Each of a robot arm's six joints has a small pin that springs up when power fails and stops a star-shaped wheel on the motor shaft; that makes 30,000 a year. It slides in a 5 mm hole, 20 mm deep, in an aluminium boss. Heights count from the boss's face. The star's arms pass at 3 to 4.5 mm, and their tips come within 2.1 mm of the hole's axis. A spring 4.2 mm across lies at the bottom of the hole, 8 mm long with the pin up and 5 mm with it down, and pushes with only 0.3 N. A solenoid's 2.5 mm plunger presses the pin down by 3 mm to free the star. At a stop from full speed the arm may strike with an estimated 1.5 kN.

With 0.3 N to lift it, the pin must slide freely: the shank is ground to 4.94 mm, 0.06 mm under its hole.

A plain 5 mm pin would overlap the arms by only 0.4 mm. A 10 mm head overlaps them by 2.9 mm. It is 2 mm thick, so it covers the arms' full thickness when up and passes 1 mm below them when down, resting on the boss.

The shank is 15 mm long, and 12 mm of it stays in the hole with the pin up. A blow of 1.5 kN acts 3.75 mm above the boss and bends the shank there to about 475 MPa. Case-hardened 16MnCr5 bears that with a tough core and gives the arms a hard face to hit.

The head holds the metal of 8 mm of 5 mm wire, so one blow can form it. At 30,000 a year that beats turning from 10 mm bar.

The model, in build123d:

```python
"""Brake pin. z = 0 is the underside of its head, which lies on the boss's face with the pin down and 3 mm above it with the pin up."""

from build123d import *

PIN = 5
PIN_LENGTH = 15
PIN_HEAD = 10
PIN_HEAD_HEIGHT = 2


def outline(points, plane=Plane.XZ):
    """A sketch from corner points; a third number rounds that corner."""
    with BuildSketch(plane) as sketch:
        with BuildLine():
            FilletPolyline(*[p[:2] for p in points], radius=[p[2] if len(p) > 2 else 0 for p in points], close=True)
        make_face()
    return sketch.sketch


def pin_profile(stock=0):
    shank, head = (PIN - 0.06) / 2 + stock, PIN_HEAD / 2
    return [(0, -PIN_LENGTH), (shank - 0.2, -PIN_LENGTH), (shank, 0.4 - PIN_LENGTH), (shank, 0), (head, 0), (head, PIN_HEAD_HEIGHT - 0.3),
            (head - 0.3, PIN_HEAD_HEIGHT), (0, PIN_HEAD_HEIGHT)]


with BuildPart() as pin:
    revolve(outline(pin_profile()), Axis.Z)

result = pin.part
```
